- One of two parallel rails that join the three chassis sections of a small rover.
- Datum: the rail's front end, flush with the front section's face.
- Each section is 73 mm long and has a 6.7 mm round bore for the rail. The sections start at 0, 100 and 200 mm.
- M4 thumb screws, with tips 4 mm across, press on the rail from below at 8.5, 108.5 and 208.5 mm. They must also fix the sections' spacing.
- Worst load: the rover is lifted by its middle section while the front one, 0.9 kg with its payload, hangs from both rails with its weight at 36.5 mm.
- The rover is carried by children, so mass counts. It is a cheap product.
- Used outdoors in dry weather, on damp grass.
- 80 a year.

The hanging section bends each rail with 9 N x 63.5 mm / 2 = 286 N·mm at the middle section's face. A quarter-inch maple dowel, 6.35 mm across, sees 11 MPa from that, against roughly 100 MPa for straight-grained maple. It weighs about 6 g; steel rod of the same size would weigh 70 g. It also fits the 6.7 mm bores as bought, with 0.35 mm of play.

The dowel is sawn to 280 mm, which passes the last section's end at 273 mm.

A screw tip on a round, smooth dowel could slide along it. Three flat seats, 4.2 mm across and 0.7 mm deep, locate the tips and so set the spacing. They are milled in one set-up so that they lie in line. A seat leaves about 85% of the bending strength, so even there the stress is no more than 13 MPa.

The part in OpenSCAD (millimetres):

```openscad
// Rail.

$fn = 96;

PITCH = 100;  // axle to axle
FRONT = -PITCH;
AXLES = [FRONT, 0, PITCH];
DOWEL_D = 6.35;
DECK_L = 73;
RAIL_L = 280;
RAIL_X = FRONT - DECK_L / 2;  // the rails end flush with the front
PINCH_X = -28;
// the screws' tips stand in flat, shallow seats in the rails, which set the pitch
RAIL_SEAT_D = 4.2;
RAIL_SEAT_DEPTH = 0.7;
RAIL_SEATS = [for (x = AXLES) x + PINCH_X - RAIL_X];
eps = 0.01;

module rail() {
    difference() {
        cylinder(d = DOWEL_D, h = RAIL_L);
        for (z = RAIL_SEATS)
            translate([DOWEL_D / 2 - RAIL_SEAT_DEPTH, 0, z])
                rotate([0, 90, 0])
                    cylinder(d = RAIL_SEAT_D, h = RAIL_SEAT_DEPTH + eps);
    }
}

rail();
```
